The release coil of a small 24 V brake needs something to be wound on. It then drops into a ring groove in a steel magnet body: inner wall at radius 12.5, outer wall at radius 20, 16.5 deep. The coil's two leads leave sideways, between the flanges, through a slot in the outer wall that is 4 wide and reaches 6 down from the pole face. The coil is 1,440 turns of 0.212 mm enamelled wire, wound by machine under tension. After fitting, the groove is potted with epoxy, and nothing may stand above the pole face. The winding must be insulated from the steel on its inner side and both ends. It can reach 120 °C. We make 120,000 a year.

Space rules here. The copper alone is 1,440 x 0.0353 = 51 mm², so every wall takes room from the wire. Tube and flanges are therefore about 0.9 to 1.0 thick, which leaves a window of 5.9 x 13.9 = 82 mm² out to radius 19.5. That is 62% copper, a tight but orderly winding.

PA6 with 30% glass is stiff enough at this wall to hold the flanges against the wire, and it moulds thin. Two jaws form the outside, and a core from each end forms the bore, which opens slightly both ways from the middle.

It is 15.9 long, so it sits 0.6 below the pole face, with 0.1 of play to each groove wall. The tube meets the flanges with R0.5 under the wire. R1.5 at the mouths keeps that corner even and leads the bobbin onto the inner pole. A small flat on the rims keeps the gate's mark inside the circle.

The model, in OpenSCAD:

```openscad
// Brake bobbin.

$fn = 192;

LONG_DRAFT = 0.6;
GROOVE_IN = 12.5;
GROOVE_OUT = 20;
BOBBIN_L = 15.9;
BOBBIN_WALL = 0.9;
BOBBIN_PLAY = 0.1;
BOBBIN_FLAT = 19.5;
// the wall runs evenly round into each flange, and the mouth leads the bobbin onto the inner pole
BOBBIN_ROOT_R = 0.5;
BOBBIN_MOUTH_R = 1.5;

eps = 0.01;
ARC_STEPS = 16;

function lean(height, angle) = height * tan(angle);

BOBBIN_IN = GROOVE_IN + BOBBIN_PLAY;
BOBBIN_OUT = GROOVE_OUT - BOBBIN_PLAY;
BOBBIN_MOUTH = BOBBIN_IN + lean(BOBBIN_L / 2, LONG_DRAFT);
BOBBIN_TUBE = BOBBIN_IN + BOBBIN_WALL + 0.1;

// each corner is [x, z, fillet radius]
BOBBIN_BED = [
    [BOBBIN_OUT, BOBBIN_WALL, 0],
    [BOBBIN_TUBE, BOBBIN_WALL + 0.1, BOBBIN_ROOT_R],
    [BOBBIN_TUBE, BOBBIN_L - BOBBIN_WALL - 0.1, BOBBIN_ROOT_R],
    [BOBBIN_OUT, BOBBIN_L - BOBBIN_WALL, 0]
];

BOBBIN_SECTION = [
    [BOBBIN_MOUTH, 0, BOBBIN_MOUTH_R],
    [BOBBIN_OUT, 0, 0],
    each BOBBIN_BED,
    [BOBBIN_OUT, BOBBIN_L, 0],
    [BOBBIN_MOUTH, BOBBIN_L, BOBBIN_MOUTH_R],
    [BOBBIN_IN, BOBBIN_L / 2, 0]
];

function xy(p) = [p[0], p[1]];
function unit(v) = v / norm(v);

// points of the arc that rounds corner p between its neighbours a and b
function fillet(a, p, b, r) =
    let (
        u = unit(a - p),
        v = unit(b - p),
        half = acos(u * v) / 2,
        centre = p + unit(u + v) * r / sin(half),
        start = p + u * r / tan(half) - centre,
        from = atan2(start[1], start[0]),
        turn = -sign(u[0] * v[1] - u[1] * v[0]) * (180 - 2 * half)
    )
    [for (i = [0 : ARC_STEPS])
        let (t = from + turn * i / ARC_STEPS)
        centre + r * [cos(t), sin(t)]];

function rounded(corners) =
    let (n = len(corners))
    [for (i = [0 : n - 1])
        let (p = corners[i])
        each (p[2] == 0
            ? [xy(p)]
            : fillet(xy(corners[(i + n - 1) % n]), xy(p), xy(corners[(i + 1) % n]), p[2]))];

module bobbin() {
    difference() {
        rotate_extrude()
            polygon(rounded(BOBBIN_SECTION));

        // a flat for the gate
        translate([-BOBBIN_OUT, BOBBIN_FLAT, -eps])
            cube([2 * BOBBIN_OUT, BOBBIN_OUT, BOBBIN_L + 2 * eps]);
    }
}

bobbin();
```
